- Closes the rear end and top of an axis head against dust and fingers, and holds two felt wipers in place.
- Datum: centre plane; heights from the head's lower face; lengths back from the pulley axis.
- Head: 64 wide. Flat roof at 128.5 as far as 25.4 back, then a 16° slope down to 93.2 at the end face, 148.5 back. The edges at both ends of the slope are rounded to 3 mm. A front cover meets this one above the pulley axis.
- Threads: M4 in the end face at ±27, height 82; M3 in the roof at ±27, 12 back.
- Boom sliding through: 53 wide, top 60.2. Its channel is open above, with a floor at 45.5 and guide rods whose inner faces stand 34 apart.
- Belt: 32 wide, heights 75.1 to 77.
- Buffers: 7.5 diameter at ±26.5, height 67, standing through the cover.
- Felts: 3 thick in 2.6 deep recesses at ±17.5, height 66.5.
- 400 a year.

One strip of 1.5 mm 5052-H32 covers end, slope and roof with two bends, 74° and 16°, at 2.5 mm inside radius. A laser cuts every opening in the flat, so the part needs no tool of its own. It is hard anodised.

The lower edge lies at 46.3, just above the channel floor. Two notches let the boom's walls through with 0.8 mm of air. Between them a 32.4 mm tongue reaches down into the channel and closes most of it.

The belt's slot is 34 x 4 mm, 1 mm wider than the belt on each side. The buffer holes are 8 mm, so the cover passes over buffers that are already fitted. Over the felts' recesses the sheet stays whole. It lies flat on the head and squeezes each felt by 0.4 mm into its recess.

At the roof the edge stops 0.2 mm short of the pulley axis, so the two covers never meet edge to edge.

CAD program (build123d, mm):

```python
"""Tail cover, drawn turned about: its end face looks to -y at y = -50, and the pulley axis lies at y = 100. z = 0 is the head's lower face."""

from math import cos, radians, sin, sqrt, tan
from build123d import *

CLEAR = {3: 3.4, 4: 4.5, 5: 5.5, 6: 6.6}
HEAD_W, HEAD_H, HEAD_FRONT, BEVEL = 64, 130, -50, 24  # over the covers
HEAD_L = 200
TAIL_SLOPE = 16
HEAD_Y = HEAD_FRONT + HEAD_L / 2  # the middle of the guide
COVER_T = 1.5
COVER_R = 2.5
COVER_SEAM = 0.4
BODY_L, BODY_H = HEAD_L - 2 * COVER_T, HEAD_H - COVER_T
BODY_FRONT, BODY_REAR = HEAD_Y - BODY_L / 2, HEAD_Y + BODY_L / 2
BODY_BEVEL = BEVEL - COVER_T * (2 - sqrt(2))
RIDGE_Y = -BODY_FRONT - BODY_BEVEL
COVER_SCREW_X, COVER_SCREW_Z, ROOF_SCREW_Y = 27, 82, 12
BUFFER_X = 26.5
BUFFER_Z = 67
BUFFER_HOLE = 8
BOOM_W = 53
ROD_D, ROD_X, ROD_Z = 6, 20, 56
LIP_R, LIP_BLEND = 4.2, 30  # the shoulder runs into the rod's seat at this angle
BOOM_SHOULDER = ROD_Z + (LIP_R - (BOOM_W / 2 - ROD_X) * cos(radians(LIP_BLEND))) / sin(radians(LIP_BLEND))
CHANNEL_FLOOR = 45.5
BOOM_GAP = 0.8
BELT_W = 32
BELT_Z = 77
BASE_H = 15
DOWN = (Align.CENTER, Align.CENTER, Align.MAX)
SIDES = (-1, 1)


def top(z):
    return Plane.XY.offset(z)


def front(y):
    return Plane((0, y, 0), (1, 0, 0), (0, -1, 0))


def pair(u, *heights):
    return [(side * u, v) for v in heights for side in SIDES]


def holes(face, spots, d, depth):
    with Locations(face), Locations(*spots):
        Cylinder(d / 2, depth, align=DOWN, mode=Mode.SUBTRACT)


def mirrored(*points):
    """An outline that is symmetric about its upright axis, from its right half."""
    return [*points, *[(-u, v) for u, v in reversed(points)]]


COVER_SPOTS = pair(COVER_SCREW_X, COVER_SCREW_Z)
BUFFER_SPOTS = pair(BUFFER_X, BUFFER_Z)


def window_outline():
    """Right half of a cover's opening for the boom, from below the cover's lower edge up and over the lip to the tongue's tip, with its radii."""
    x, crest = BOOM_W / 2 + BOOM_GAP, ROD_Z + LIP_R + BOOM_GAP
    inner = ROD_X - ROD_D / 2 - BOOM_GAP
    lip = ROD_X + LIP_R + BOOM_GAP
    return [(x, BASE_H, 2), (x, BOOM_SHOULDER + BOOM_GAP, 2), (lip - 1.6, crest, 4), (inner, crest, 3), (inner, CHANNEL_FLOOR + BOOM_GAP, 2)]


BELT_SLOT, BELT_SLOT_Z = (BELT_W + 2, 4, 0.5), BELT_Z - 1
TAIL_COVER = (CHANNEL_FLOOR + BOOM_GAP, BODY_REAR - RIDGE_Y, TAIL_SLOPE, 2 * HEAD_Y)


def hood(foot, run, slope, middle):
    """Face, bevel and roof, with the openings that both covers have."""
    knee_z, ridge_y, seam = BODY_H - run * tan(radians(slope)), BODY_FRONT + run, middle - COVER_SEAM / 2
    inner = [(BODY_FRONT, knee_z), (ridge_y, BODY_H)]
    outer = [(ridge_y - COVER_T * tan(radians(slope / 2)), HEAD_H), (HEAD_FRONT, knee_z + COVER_T * tan(radians(45 - slope / 2)))]
    with BuildPart() as cover:
        with BuildSketch(Plane.YZ) as side:
            Polygon((HEAD_FRONT, foot), (BODY_FRONT, foot), *inner, (seam, BODY_H), (seam, HEAD_H), *outer, align=None)
            for knees, r in ((outer, COVER_R + COVER_T), (inner, COVER_R)):
                fillet([side.vertices().sort_by_distance(knee)[0] for knee in knees], r)
        extrude(amount=HEAD_W / 2, both=True)
        with BuildSketch(front(HEAD_FRONT)) as openings:
            Polygon(*mirrored(*[p[:2] for p in window_outline()]), align=None)
            for u, v, r in window_outline():
                fillet(openings.vertices().filter_by(lambda c: abs(abs(c.X) - u) + abs(c.Y - v) < 1e-6), r)
            with Locations((0, BELT_SLOT_Z)):
                RectangleRounded(*BELT_SLOT)
        extrude(amount=-COVER_T, mode=Mode.SUBTRACT)
        holes(front(HEAD_FRONT), COVER_SPOTS, CLEAR[4], COVER_T)
        holes(front(HEAD_FRONT), BUFFER_SPOTS, BUFFER_HOLE, COVER_T)
        holes(top(HEAD_H), pair(COVER_SCREW_X, middle - ROOF_SCREW_Y), CLEAR[3], COVER_T)
    return cover.part


result = hood(*TAIL_COVER)
```
